We need the end contact of a toy's battery well: one piece that serves at the plus end of one AA cell and at the minus end of another, and takes a soldered lead.

Datum is the well's floor, on the cell's centre line.
- Cell axis 7.3 mm above the floor; plus pole 5.1 mm across.
- At the minus end a coil spring is soldered on, 3.4 mm inside, pressing with 4.3 N.
- The plate drops into two side guides, 10.4 mm apart and 11.5 mm high, with a gap of 0.5 mm. A rib backs its middle.
- The floor is 1.4 mm thick, with a slot of 3.4 by 1.0 mm under the plate. Outward of the slot it goes on for 1.6 mm, to the outside of the well's wall. Below it, 2 mm are free.
- Lead: 26 AWG, up to 1.5 A.

It must stay in when the toy is shaken. Indoor use. 200,000 a year.

A flat contact at this number is a stamping. I use 0.4 mm DC01 steel, which slides into the 0.5 mm gap, and nickel plate it so that it solders and doesn't rust.

The blade is 10.2 mm wide and 11.5 mm high, filling the guides with 0.2 mm to spare. The rib takes the spring's 4.3 N, so the sheet needn't be stiff.

One embossed pip, 7.3 mm up, does both jobs. It stands 0.5 mm proud and is 2.2 mm across its top, so it meets the plus pole in the middle. Its foot is 3.2 mm across, which centres the spring's 3.4 mm bore.

A 3 mm tab goes down through the floor and is bent outward after fitting. That locks the plate without a screw: of the 3.2 mm that are bent over, 1.6 mm lie under the floor, and the rest stands out past the well's wall as the solder tag. A 0.8 mm hole near the tip, just clear of the floor, holds the stripped lead while it is soldered.

The model, in CadQuery:

```python
"""Terminal plate."""

import cadquery as cq

THIN = 1.4  # the well's floor, which the tab goes through
LEAD_IN = 0.3
CELL_Z = 19.3
BAY_Z = 12
CONTACT_T = 0.4
CONTACT_W = 10.2
CONTACT_H = 11.5
PIP = (2.2, 0.5)  # across its top, and high: it meets a cell's plus end, or centres a spring
CONTACT_TAB, TAB_HOLE = (3, 3.2), (0.8, 1.1)  # a plate's tab: width, and reach when bent over; a terminal's solder hole, and how far from the tip

# The plate stands on y = 0
plate = (
    cq.Workplane("XY")
    .box(CONTACT_W, CONTACT_H, CONTACT_T, centered=(True, False, False))
    .edges("|Z and >Y")
    .fillet(1)
    .edges("|Z and <Y")
    .fillet(0.6)
)

# Its tab goes through the well's floor
neck = (
    cq.Workplane("XY", origin=(0, -THIN, 0))
    .box(CONTACT_TAB[0], THIN, CONTACT_T, centered=(True, False, False))
)
plate = (
    plate.union(neck)
    .edges(cq.selectors.BoxSelector((-CONTACT_TAB[0] / 2 - 0.1, -0.1, -0.1), (CONTACT_TAB[0] / 2 + 0.1, 0.1, CONTACT_T + 0.1)))
    .fillet(LEAD_IN)
)

# The pip is pressed out of the plate
r, h = PIP[0] / 2, PIP[1]
pip = (
    cq.Workplane("XZ", origin=(0, CELL_Z - BAY_Z, 0))
    .polyline([(0, -h), (r, -h), (r + h, 0), (0, 0)])
    .close()
    .revolve(360, (0, 0, 0), (0, 1, 0))
)
plate = plate.union(pip).cut(pip.translate((0, 0, CONTACT_T)))

# The tab is bent over below the floor
bend = (
    cq.Workplane("YZ")
    .moveTo(-THIN, CONTACT_T)
    .lineTo(-THIN, 0)
    .threePointArc(
        (-THIN - CONTACT_T * 0.5**0.5, CONTACT_T - CONTACT_T * 0.5**0.5),
        (-THIN - CONTACT_T, CONTACT_T),
    )
    .close()
    .extrude(CONTACT_TAB[0] / 2, both=True)
)
leg = (
    cq.Workplane("XZ", origin=(0, -THIN, CONTACT_T + CONTACT_TAB[1]))
    .moveTo(0, -CONTACT_TAB[1] / 2)
    .rect(*CONTACT_TAB)
    .moveTo(0, -TAB_HOLE[1])
    .circle(TAB_HOLE[0] / 2)
    .extrude(CONTACT_T)
    .edges("|Y and >Z")
    .fillet(0.6)
)

result = plate.union(bend).union(leg)
```
